A delivery robot hangs each driven wheel on two parallel arms, and this bracket under the 3 mm chassis plate holds their front ends. Measured down from the plate's underside, the arms' 10 mm pins lie across the robot at 22.5 and 62.5 mm, one above the other. Each arm is 44.4 mm wide over its bushes and 19 mm high at the eye, runs aft, and swings 9.8 degrees each way; the bracket must stop the lower arm at full droop. The pins bring up to 400 N fore or aft at the lower one, 250 N the opposite way at the upper one, and 9 N m of twist about the vertical. A castor swivels about an upright axis 85 mm ahead of the pins; its 75 mm wheel trails by 30 mm, with its axle 80 to 88 mm below the plate. The plate may be drilled to suit. 6,000 are needed a year.

The lower pin lies 62.5 mm below the plate, so two open lugs would be long and easily twisted. I close them into a box: a hollow 6061 extrusion, 55 mm wide with 5 mm sides, which leaves 45 mm for the arms.

The saw cuts both ends at 10 degrees. The box is 55 mm long at the plate, where it needs a wide foot, and 27 mm at the bottom, where the castor passes. A straight box even 40 mm long would stand in the wheel's sweep.

The 4 mm floor ties the sides together, and its rear edge catches the lower arm at 9.8 degrees. The roof is 8 mm, for thread depth, and clears the raised upper arm by about 0.4 mm.

The pin loads make 19.4 N m at the plate. Four M5 threads, 28 mm apart fore and aft, hold that with about 210 N on each screw of the pulled pair, as the foot tips on its edge. Two 4 mm spring pins set the position. One jig drills everything, so both pivots stay parallel.

The model, in build123d:

```python
"""Drive fork. A closed box for both drive arms; it narrows downward to let the front castor swivel. z = 0 lies midway between the pins, 42.5 below the plate's underside, and y points aft."""

import math
from build123d import *

SIDES = (1, -1)
UP = (0, 0, 1)
AFT = (0, 1, 0)
RIGHT = (1, 0, 0)
CHASSIS_Z = 125
WHEEL_D = 165
AXLE_Z = WHEEL_D / 2
EYE_D = 19
PIN_D = 10
LEAD_IN = 0.4
FORK_GAP = 45
FORK_LUG = 5
LINK_L = 53
LINK_RISE = 20
WHEEL_TRAVEL = 9
DRIVE_FORK_L, DRIVE_FORK_TAPER, DRIVE_FORK_WEB, DRIVE_FORK_FLOOR, DOWEL, DOWEL_SPAN = 40, 10, 8, 4, (4, 12), 39  # its length is at z = 0, midway between the pins
DRIVE_FORK_SCREWS = [(s * 12, e * 14) for s in SIDES for e in SIDES]


def tan(degrees):
    return math.tan(math.radians(degrees))


def outline(points, plane=Plane.XY):
    """A face through points (u, v) or (u, v, corner radius)."""
    corners = []
    for k, p in enumerate(points):
        a, b, c = (Vector(q[0], q[1]) for q in (points[k - 1], p, points[(k + 1) % len(points)]))
        back, on = (a - b).normalized(), (c - b).normalized()
        half = math.acos(max(-1, min(1, back.dot(on)))) / 2
        if len(p) > 2 and p[2] > 0:
            reach = p[2] / math.tan(half)
            corners.append((b + back * reach, b + (back + on).normalized() * (p[2] / math.sin(half) - p[2]), b + on * reach))
        else:
            corners.append((b,))
    edges = []
    for here, ahead in zip(corners, corners[1:] + corners[:1]):
        if len(here) == 3:
            edges.append(Edge.make_three_point_arc(*(plane.from_local_coords(p) for p in here)))
        if (ahead[0] - here[-1]).length > 1e-6:
            edges.append(Edge.make_line(plane.from_local_coords(here[-1]), plane.from_local_coords(ahead[0])))
    return Face(Wire(edges))


def both_sides(points):
    """A right half, followed by its mirror image."""
    return [*points, *((-p[0], *p[1:]) for p in reversed(points))]


def profile_on(axis, at, points):
    """A sketch square to x (points are y, z), y (x, z) or z (x, y)."""
    return outline(points, {"x": Plane.YZ.offset(at), "y": Plane.XZ.offset(-at), "z": Plane.XY.offset(at)}[axis])


def crossing(a, b, c, d):
    """Where the line through a and b meets that through c and d."""
    one, two = Vector(*b) - Vector(*a), Vector(*d) - Vector(*c)
    return tuple(Vector(*a) + one * ((Vector(*c) - Vector(*a)).cross(two).Z / one.cross(two).Z))[:2]


def spun(points):
    """A section (radius, z) turned about z."""
    return Solid.revolve(outline(points, Plane.XZ), 360, Axis.Z)


def facing(at, way):
    """The place of a screw or nut whose top points that way."""
    return Plane(at, z_dir=way).location


def upright(spots, z, way=UP):
    return [facing((x, y, z), way) for x, y in spots]


FORK_DOWELS = [(e * DOWEL_SPAN / 2, 0) for e in SIDES]
FORK_HALF = FORK_GAP / 2 + FORK_LUG
ARM_SWING = math.degrees(math.asin(WHEEL_TRAVEL / LINK_L))


def pin_holes(spots, d=PIN_D):
    """At points (y, z): both lugs are reamed in line, with a lead-in at the first."""
    r, mouth = d / 2, -FORK_HALF
    section = [(0, mouth), (r + LEAD_IN, mouth), (r, mouth + LEAD_IN), (r, FORK_HALF), (0, FORK_HALF)]
    return [facing((0, y, z), RIGHT) * spun(section) for y, z in spots]


DRIVE_FORK_TOP = CHASSIS_Z - AXLE_Z


def drive_fork_tube(length):
    """The hollow extrusion; the rear edge of its floor lies where the lower arm's droop ends."""
    gap, under = FORK_GAP / 2, -LINK_RISE - EYE_D / 2 / math.cos(math.radians(ARM_SWING))
    floor = crossing((0, under), (1, under - tan(ARM_SWING)), (DRIVE_FORK_L / 2, 0), (DRIVE_FORK_L / 2 + tan(DRIVE_FORK_TAPER), 1))[1]
    with BuildPart() as tube:
        extrude(profile_on("y", 0, both_sides([(FORK_HALF, floor - DRIVE_FORK_FLOOR, 1), (FORK_HALF, DRIVE_FORK_TOP, 1)])), length / 2, AFT, both=True)
        extrude(profile_on("y", 0, both_sides([(gap, floor, 0.8), (gap, DRIVE_FORK_TOP - DRIVE_FORK_WEB, 0.8)])), length / 2, AFT, both=True, mode=Mode.SUBTRACT)
    return tube.part


side = both_sides([(DRIVE_FORK_L / 2 + z * tan(DRIVE_FORK_TAPER), z) for z in (-DRIVE_FORK_TOP, DRIVE_FORK_TOP)])
with BuildPart() as fork:
    add(drive_fork_tube(2 * DRIVE_FORK_L))
    extrude(profile_on("x", 0, side), FORK_HALF, RIGHT, both=True, mode=Mode.INTERSECT)
    add(pin_holes([(0, e * LINK_RISE) for e in SIDES]), mode=Mode.SUBTRACT)
    for spots, d in ((DRIVE_FORK_SCREWS, 5), (FORK_DOWELS, DOWEL[0])):
        with Locations(*upright(spots, DRIVE_FORK_TOP)):
            Hole(d / 2, DRIVE_FORK_WEB)

result = fork.part
```
